At launch, a 6 mm steadying line runs through a guide on a submersible's top fin. This part is the guide's mouth, where the line leaves and may be pulled to any side.

Requirements, from the guide's end face:
- The guide is 50 mm in diameter, with a 16.2 mm socket, 20 mm deep, in that face. A 10 mm bore for the line runs on behind it. The mouth is glued into the socket.
- Where it leaves, the line must not bend over an edge.
- Side pull by hand: 200 N at the mouth.
- Seawater and sun; 25 a year.

The line decides the inside: an 8 mm bore that opens to 24 mm over a radius of 8 mm, so a line pulled sideways lies on a curve.

Outside, a 16 mm spigot, 18 mm long, sits in the socket. Powder printing holds only about 0.3 mm either way, more than the 0.2 mm of play there, so the spigot is sanded until it slides in; epoxy then fills the gap and holds it. Above it a head of 52 to 56 mm covers the guide's face and rounds off at 12 mm radius. With 200 N at the mouth, 28 mm from the face, the spigot sees 5.6 N·m. Its section of 16 mm outside and 8 mm inside keeps that to 15 MPa, which nylon carries.

PA12 does not corrode and is kind to the line. Bare, though, it slowly turns brittle in the sun, so the head, with the curve inside it, gets two coats of UV-resistant polyurethane varnish. They go on after gluing, since the epoxy needs a bare spigot. Where the line wears the varnish off, it has to be renewed. At 25 a year it is printed from powder, with no tool to pay for. Four 4 mm cross holes lead into the bore.

The model, in CadQuery, with the sanding, the epoxy and the varnish as a comment:

```python
"""Fairlead bell."""

import cadquery as cq

# PA12: the spigot is sanded to fit and glued in with epoxy, then the head is varnished against the sun
bell = (
    cq.Workplane("XZ")
    .moveTo(0, -18)
    .lineTo(13 / 2, -18)
    .lineTo(16 / 2, -16.5)
    .lineTo(16 / 2, 0)
    .lineTo(52 / 2, 0)
    .lineTo(56 / 2, 2)
    .lineTo(56 / 2, 16)
    .tangentArcPoint((-12, 12))
    .lineTo(0, 28)
    .close()
    .revolve(360, (0, 0), (0, 1))
)

bore = (
    cq.Workplane("XZ")
    .moveTo(0, -18)
    .lineTo(8 / 2, -18)
    .lineTo(8 / 2, 20)
    .tangentArcPoint((8, 8))
    .lineTo(0, 28)
    .close()
    .revolve(360, (0, 0), (0, 1))
)

result = bell.cut(bore)

# Two cross drillings make the four radial holes into the bore
for a in (45, 135):
    hole = (
        cq.Workplane("YZ", origin=(0, 0, 12))
        .circle(4 / 2)
        .extrude(28, both=True)
        .rotate((0, 0, 0), (0, 0, 1), a)
    )
    result = result.cut(hole)
```
